- Carries the front sensors of a warehouse robot above its base plate.
- Datum: plate top, middle plane, wheel axle.
- A U-shaped scanner cradle, 126 wide inside, straddles it. Two screws a side, 361 and 411 ahead of the axle and 70 up, clamp the cradle after its height and tilt are set.
- The scanner's four screw heads hang under the cradle at ±28, 358 and 414 ahead.
- A depth camera stands 85 up and 443 ahead, held from below by two M4 screws 45 apart.
- Four M4 spacers, also from 85 up, at ±46, 356 and 416 ahead, carry a sheet cover.
- Computers stand 91 to either side. The plate's round end, 470 ahead in the middle, has a rail 21 high on its rim, whose inner face is 458 ahead at 86 to the side.
- Four M5 threads in the plate, at ±77, 360 and 440 ahead, hold the stand.
- About 2 kg in all; the scanner's setting must not shift.
- 300 a year.

Everything asks for a flat top at 85 and two upright sides just under 126 apart, to go inside the cradle. A hat section gives both in one piece: top, two webs and two foot flanges. The flanges reach 86 from the middle, 5 mm short of the computers, and still have room for M5 screw heads.

It is 110 deep, from 345 to 455 ahead of the axle, which takes in the screws of the cradle, the cover and the camera. The sheet is 4 mm S235. That gives the cradle's M5 clamping screws five turns of thread in the webs, and the spacers a thread in the top, so no nuts are needed inside. Stiff webs keep the scanner where it was set.

Four 13 mm holes in the top let the scanner's screw heads dip in as the cradle is lowered or tilted. Four bends with 4 mm inside radius, laser-cut holes and powder coating complete it. Only the four threads in the webs are drilled and tapped after folding: they begin 5 mm from the top bends, where a laser-cut hole would be drawn oval.

The stand measures 125.5 over the bare webs. A full 126 would be too wide for the cradle: powder of up to 0.1 a face makes that 126.2, against 126 inside the cradle. From 125.5 the powder brings it to 125.7 at most, and the clamping screws draw in the 0.3 that is left.

The part in CadQuery (millimetres):

```python
"""Scanner stand. The origin is on the plate's top, 400 ahead of the wheel axle, and y points ahead; names in _Z and _TOP count from the floor."""

import cadquery as cq


def grid(dx, dy, x=0, y=0):
    """The four corners of a dx by dy pattern about (x, y)."""
    return [(x + i * dx / 2, y + j * dy / 2) for j in (-1, 1) for i in (1, -1)]


def pair(dx, y=0):
    """Two points dx apart, right then left."""
    return [(dx / 2, y), (-dx / 2, y)]


def shifted(points, *offsets):
    """A pattern repeated at each offset."""
    return [(x + dx, y + dy) for dx, dy in offsets for x, y in points]


CLEAR = {3: 3.4, 4: 4.5, 5: 5.5, 6: 6.6, 8: 9, 10: 11}  # ISO 273 medium
FLOOR_GAP, BASE_T = 25, 8
BASE_TOP = FLOOR_GAP + BASE_T
SCAN_Z = 192
SCAN_RISE = 67
CRADLE_RISE = 22
CRADLE_HOLES = pair(50)
CRADLE_ROOM_D = 13
CRADLE_Z = SCAN_Z - SCAN_RISE - CRADLE_RISE
STAND_T, STAND_W, STAND_Y, STAND_SPAN, STAND_FLANGE = 4, 110, 400, 121.5, 25.25  # scanner stand; 125.5 over its bare webs leaves room for powder inside the cradle
STAND_TOP = 118
STAND_H = STAND_TOP - BASE_TOP
STAND_HOLES, BAY_HOLES = grid(154, 80), grid(92, 60, 0, -14)
SCANNER_Y = 386
SCANNER_HOLES = grid(56, 56)
DEPTH_Y = 443
DEPTH_HOLES = pair(45)


def hat_profile(span, height, flange, t):
    """Outline of a hat section that stands on z = 0, with sharp bends."""
    inner, outer, end = span / 2 - t / 2, span / 2 + t / 2, span / 2 + flange
    half = [(outer, height), (outer, t), (end, t), (end, 0), (inner, 0), (inner, height - t)]
    return half + [(-x, z) for x, z in reversed(half)]


STAND_PROFILE = hat_profile(STAND_SPAN, STAND_H, STAND_FLANGE, STAND_T)


def bore(d, z0, z1, at, plane="XY"):
    """Cylinders to cut away, from z0 to z1 along the plane's normal."""
    return cq.Workplane(plane).workplane(offset=z0).pushPoints(at).circle(d / 2).extrude(z1 - z0)


def at_bend(edge):
    """True for edges near the webs, not at the flanges' ends."""
    return abs(edge.Center().x) < STAND_SPAN / 2 + STAND_T


def on_outside(edge):
    """True for edges on the top or the bottom of the stand."""
    z = edge.Center().z
    return z < STAND_T / 2 or z > STAND_H - STAND_T / 2


stand = cq.Workplane("XZ").polyline(STAND_PROFILE).close().extrude(STAND_W / 2, both=True)
stand = stand.edges("|Y").filter(lambda e: at_bend(e) and not on_outside(e)).fillet(STAND_T)
stand = stand.edges("|Y").filter(lambda e: at_bend(e) and on_outside(e)).fillet(2 * STAND_T)

result = (
    stand
    .cut(bore(CLEAR[5], 0, STAND_T, STAND_HOLES))
    .cut(bore(4, 0, STAND_H, BAY_HOLES))
    .cut(bore(CLEAR[4], 0, STAND_H, shifted(DEPTH_HOLES, (0, DEPTH_Y - STAND_Y))))
    .cut(bore(CRADLE_ROOM_D, 0, STAND_H, shifted(SCANNER_HOLES, (0, SCANNER_Y - STAND_Y))))  # room for the scanner's screws
    .cut(bore(5, -STAND_SPAN, STAND_SPAN, shifted(CRADLE_HOLES, (SCANNER_Y - STAND_Y, CRADLE_Z - BASE_TOP)), "YZ"))
)
```
